Each end of a servo motor's stator core needs a piece that keeps twelve coils off the steel and out of the rotor's way, 20,000 a year in all, in a class F (155 °C) winding. From the core's end face and the motor's axis: the core has a 49.4 mm bore and twelve teeth 6.6 mm wide, with slots closed at the bore by bridges 3 mm wide and 0.5 mm thick; the coils cross each tooth between radii of 25.95 and 32 mm, rest 2 mm above the face with 1 mm inside corners, and reach 5.6 mm. A flat ring carrier with a 49.6 mm bore rests 6 mm above the face, and a yoke with flats 32.3 mm from the axis must slide past afterwards.

One moulding covers all twelve teeth: a ring with twelve arms, 1 mm thick. PPS-GF40 stands the heat and stays stiff in such thin sections.

On each arm lies a bar that lifts the coil to 2 mm. Its sides slope at 50 degrees, because the coil's inside corners are rounded and would ride up on a square edge. At the inner end of each arm stands a guard 10.8 mm wide and just under 1 mm thick. It is 6 mm high overall, so it tops the coils by 0.4 mm, keeps them out of the bore and carries the ring carrier.

The arms end 32 mm from the axis and leave the yoke 0.3 mm to pass. Twelve pegs, 1.5 mm long, enter the slots just outside the bridges and line the arms up with the teeth. The mould parts on the face that lies on the core, and the guards taper by 0.55 degrees.

The model, in FreeCAD:

```python
"""End insulator."""

import math

import FreeCAD as App
import Part
from FreeCAD import Vector

slots = 12
stator_bore = 49.4
tooth_w, slot_top, slot_floor, slot_r = 6.6, 25.7, 32.3, 0.4
bridge_w = 3
bridge_t = 0.5
insulator_h, insulator_base, insulator_bar, insulator_peg = 6, 1, 2, 1.5


def polar(shape, start=0):
    return [shape.rotated(Vector(0, 0, 0), Vector(0, 0, 1), start + i * 360 / slots) for i in range(slots)]


def rectangle(x1, x2, width, z):
    y = width / 2
    return Part.makePolygon([Vector(x1, -y, z), Vector(x2, -y, z), Vector(x2, y, z), Vector(x1, y, z), Vector(x1, -y, z)])


half_pitch = 180 / slots
insulator_reach = slot_floor - 0.3

guard = slot_top - stator_bore / 2 - 0.05

corner_r = slot_top / math.cos(math.radians(half_pitch))
corners = []
for i in range(slots):
    angle = math.radians(half_pitch + i * 360 / slots)
    corners.append(Vector(corner_r * math.cos(angle), corner_r * math.sin(angle), 0))
plate = Part.Face(Part.makePolygon(corners + corners[:1])).extrude(Vector(0, 0, insulator_base))
tooth = Part.makeBox(insulator_reach - slot_top + 1, tooth_w, insulator_base, Vector(slot_top - 1, -tooth_w / 2, 0))
plate = plate.multiFuse(polar(tooth)).removeSplitter()
plate = plate.cut(Part.makeCylinder(stator_bore / 2, insulator_base + 2, Vector(0, 0, -1)))

# guards keep the coils out of the bore
inset = (insulator_h - insulator_base) * math.tan(math.radians(0.55))
coil_guard = Part.makeLoft([
    rectangle(slot_top - guard, slot_top, 10.8, insulator_base),
    rectangle(slot_top - guard + inset, slot_top - inset, 10.8 - 2 * inset, insulator_h),
], True, True)

# the coil's end lies on a bevelled bar
bar_x = slot_top - 0.3
bar_top = tooth_w / 2 - (insulator_bar - insulator_base) / math.tan(math.radians(50))
bar = Part.Face(Part.makePolygon([
    Vector(bar_x, -tooth_w / 2, insulator_base),
    Vector(bar_x, tooth_w / 2, insulator_base),
    Vector(bar_x, bar_top, insulator_bar),
    Vector(bar_x, -bar_top, insulator_bar),
    Vector(bar_x, -tooth_w / 2, insulator_base),
])).extrude(Vector(insulator_reach - bar_x, 0, 0))

# pegs enter the slots over the bridges, and set it true to the teeth
peg_w = bridge_w - 0.3
peg = Part.makeBox(0.9, peg_w, insulator_peg, Vector(stator_bore / 2 + bridge_t + 0.1, -peg_w / 2, -insulator_peg))
peg = peg.makeFillet(slot_r, [e for e in peg.Edges if e.BoundBox.ZLength > insulator_peg / 2])

insulator = plate.multiFuse(polar(coil_guard) + polar(bar) + polar(peg, half_pitch)).removeSplitter()

result = insulator
Part.show(result)
```
